Each track of a small robot runs round a pod, whose open outer side needs a plate that stiffens it and keeps the axles in. With x forward from the pod's middle and y up from the ground, the belt's inner face follows circles of radius 37.6 at (0, 160), 30 at (±125.5, 95.5) and 24 at (±89, 28.7). The front shoulder wheel can shift 2.5 mm each way along x. A 73 mm disc turns in the plate's plane at (0, 160). M5 screws pass at (±105, 124), (±35, 110), (0, 85), (±118, 58), (±54, 29) and (0, 36). The frame's face lies 0.8 mm inside the belt's edge, and the plate must not stand past that edge. In a skid turn the axles push outward with up to 7 N together. Mud, stones and water are normal. Users take the plate off to change a belt; 100 a year.

Only 0.8 mm of depth is free, so I use 0.6 mm phenolic laminate. It resists water, and as a skin over the frame it needs little thickness. Routing follows the long outline without a tool to pay for.

The edge stays 1 mm inside the belt at the corner wheels, and 0.9 mm at the two tips beside the top notch. At both shoulders I move it in by a further 2.5 mm, so the belt still clears the plate when the tensioner is right back, and the plate stays symmetrical. The least gap is then 0.5 mm, at the front tip.

At the top, a notch of 38 mm radius leaves 1.5 mm round the turning disc. The bottom edge rises in an arch to 25.5 mm above the ground. There is a slight waist under each shoulder.

Ten 5.5 mm holes take the screws. All are plain, so the plate lifts straight off once they are out. The axle ends simply bear on its inner face, and 7 N spread over several axles is little for a plate held at ten points.

The part in OpenSCAD (millimetres):

```openscad
// Outer plate.

$fn = 96;
ARC_STEP = 1;  // degrees between the points of the outline's arcs

OUTER_T = 0.6;
APEX = [0, 160];
NOTCH_R = 38;
NOTCH_TIP = [51, 163.5, 8];
WAIST = [174, 13, -60];
ARCH_TOP = 25.5;
ARCH_R = 150;
PLATE_GAP = 1;
POST_UPPER = [105, 124];
POST_HOUSING = [35, 110];
POST_WAIST = [118, 58];
POST_ARCH = [54, 29];
POST_KEEL = [0, 85];
POST_CROWN = [0, 36];
TOOTH_H = 2.05;
BAND_T = 1.4;
LUG_H = 3.2;
SHOULDER_R = 28;
CORNER_R = 22;
SHOULDER = [125.5, 95.5];
CORNER = [89, LUG_H + BAND_T + TOOTH_H + CORNER_R];
TENSION_TRAVEL = 2.5;
CLEAR_5 = 5.5;
SIDES = [1, -1];

// The points and their mirror images; one on the mirror plane stands once.
function mirrored(points) =
    [for (p = points) for (way = p[0] == 0 ? [1] : SIDES) [way * p[0], p[1]]];

PLATE_POSTS = mirrored([POST_UPPER, POST_WAIST, POST_ARCH, POST_CROWN]);
HOUSING_POSTS = mirrored([POST_HOUSING]);
POSTS = concat(PLATE_POSTS, HOUSING_POSTS, [POST_KEEL]);

// Angle of the normal to the string between two circles.
function run(a, b) =
    atan2(b[1] - a[1], b[0] - a[0])
    - acos((a[2] - b[2]) / norm([b[0] - a[0], b[1] - a[1]]));

function on(c, angle) = [c[0] + c[2] * cos(angle), c[1] + c[2] * sin(angle)];

function turn(angle) = (angle % 360 + 360) % 360;

// The outline of a string laid anticlockwise round circles [x, y, radius]; a negative radius is a hollow.
function contour(circles) =
    let (n = len(circles),
         runs = [for (k = [0 : n - 1]) run(circles[k], circles[(k + 1) % n])])
    [for (k = [0 : n - 1])
        let (way = sign(circles[k][2]),
             start = runs[(k + n - 1) % n],
             sweep = way * turn(way * (runs[k] - start)),
             steps = max(1, ceil(abs(sweep) / ARC_STEP)))
        for (i = [0 : steps]) on(circles[k], start + sweep * i / steps)];

// The shoulders stay clear of the belt when the tensioner has given its whole travel.
module plate_outline() {
    corner = [CORNER[0], CORNER[1], CORNER_R + TOOTH_H - PLATE_GAP];
    shoulder = [SHOULDER[0] - TENSION_TRAVEL, SHOULDER[1], SHOULDER_R + TOOTH_H - PLATE_GAP];
    half = [corner, WAIST, shoulder, NOTCH_TIP];
    polygon(contour(concat(
        [[0, ARCH_TOP - ARCH_R, -ARCH_R]],
        half,
        [[APEX[0], APEX[1], -NOTCH_R]],
        [for (i = [len(half) - 1 : -1 : 0]) [-half[i][0], half[i][1], half[i][2]]]
    )));
}

linear_extrude(height = OUTER_T)
    difference() {
        plate_outline();
        for (p = POSTS)
            translate(p) circle(d = CLEAR_5);
    }
```
